Between the motor and the brush roller of a floor robot sits one intermediate gear. It turns on a fixed, hardened 2 mm steel pin in a greased, closed case; we need 300,000 a year.

Distances are along the pin, from the inner face of the case cover:
- Motor pinion: PA6, module 0.6, 12 teeth, shift +0.3, from 0.4 to 3.6 mm, centre 19.8 mm away. It must be geared down 4.5:1.
- Roller gear: PA6, module 1, 23 teeth, shift -0.3, from 4.0 to 8.0 mm, centre 19.0 mm away.
- Opposite boss of the case: 8.3 mm.

The case wall is 17.4 mm from the pin's axis. Pressure angle is 20 degrees. The motor gives 8 mN m rated and 25 mN m when the roller jams, at up to 9,500 rpm.

Two meshes at different levels call for a stepped gear. The ratio gives 54 teeth of module 0.6 on the large wheel, and the 19 mm centre distance gives 15 teeth of module 1 on the small one. Shifts of -0.3 and +0.3 match their partners.

Both partners are PA6, so this gear is moulded in acetal, which also runs well on the steel pin. The bore is 2.1 mm. The gear goes on to the pin small wheel first, so the bore has a 0.3 mm chamfer at that end. A plain mouth would leave only 0.05 mm of room all round the pin; the chamfer widens that to 0.35 mm.

The wheel is 3 mm wide and the whole gear 7.6 mm long, which leaves 0.7 mm of end play. In a jam the small teeth carry 25 × 4.5/7.5 = 15 N before losses. Over 3.6 mm, the least overlap within the end play, that is about 12 MPa with a form factor of 0.35.

A solid gear would sink as it cools and lose its tooth shape. So a ring is recessed between hub and rim, and another inside the small wheel, which leaves walls of mostly 1.5 to 1.8 mm. All teeth stand in one mould half, which keeps them concentric.

CAD program (FreeCAD, mm):

```python
"""Roller idler. z = 0 is the large wheel's outer face, which lies 0 to 0.7 mm from the case cover; z runs away from the cover."""

import math
import FreeCAD as App
import Part
from FreeCAD import Vector


def polar(r, angle):
    return Vector(r * math.cos(math.radians(angle)), r * math.sin(math.radians(angle)), 0)


def gear_sketch(module, teeth, shift=0.0, backlash=0.2):
    """Involute teeth, 20 degrees, with a tooth on +x."""
    pitch_r, alpha = module * teeth / 2, math.radians(20)
    base, root, tip = pitch_r * math.cos(alpha), pitch_r - module * (1.25 - shift), pitch_r + module * (0.95 + shift)

    def half(r):
        a = math.acos(min(base / r, 1))
        thick = math.pi / 2 + 2 * shift * math.tan(alpha) - backlash / 2
        return math.degrees(thick / teeth + math.tan(alpha) - alpha - math.tan(a) + a)

    low = max(base, root) if base > root + 0.05 else root
    radii, edges = (low, (2 * low + tip) / 3, tip), []
    for k in range(teeth):
        a = 360 * k / teeth
        rising = [polar(r, a - half(r)) for r in radii]
        falling = [polar(r, a + half(r)) for r in radii[::-1]]
        start, end = polar(root, a - half(low)), polar(root, a + half(low))
        next_start = polar(root, 360 * (k + 1) / teeth - half(low))
        if low > root:
            edges.append(Part.makeLine(start, rising[0]))
        edges.append(Part.Arc(*rising).toShape())
        edges.append(Part.makeLine(rising[2], falling[0]))
        edges.append(Part.Arc(*falling).toShape())
        if low > root:
            edges.append(Part.makeLine(falling[2], end))
        edges.append(Part.makeLine(end, next_start))
    return Part.Face(Part.Wire(edges))


def ring(outer_r, inner_r, z0, z1):
    at = Vector(0, 0, z0)
    return Part.makeCylinder(outer_r, z1 - z0, at).cut(Part.makeCylinder(inner_r, z1 - z0, at))


wheel, pinion = (0.6, 54), (1.0, 15)  # module, teeth
wide, high, bore = 3, 7.6, 2.1
rim, hub = wheel[0] * (wheel[1] / 2 - 4), pinion[0] * (pinion[1] / 2 + 2)

# A wheel with the next stage's pinion on top of it.
wheel_teeth = gear_sketch(*wheel, shift=-0.3).extrude(Vector(0, 0, wide))
pinion_teeth = gear_sketch(*pinion, shift=0.3)
pinion_teeth.translate(Vector(0, 0, wide))
gear = wheel_teeth.fuse(pinion_teeth.extrude(Vector(0, 0, high - wide))).removeSplitter()

gear = gear.cut(ring(rim, hub, 1.8, wide))
gear = gear.cut(ring(pinion[0] * (pinion[1] - 5) / 2, (bore + 3.2) / 2, 1.8, high))
gear = gear.cut(Part.makeCylinder(bore / 2, high))
# the pinion's end goes on to the pin first
gear = gear.cut(Part.makeCone(bore / 2, bore / 2 + 0.3, 0.3, Vector(0, 0, high - 0.3)))

result = gear.removeSplitter()
Part.show(result)
```
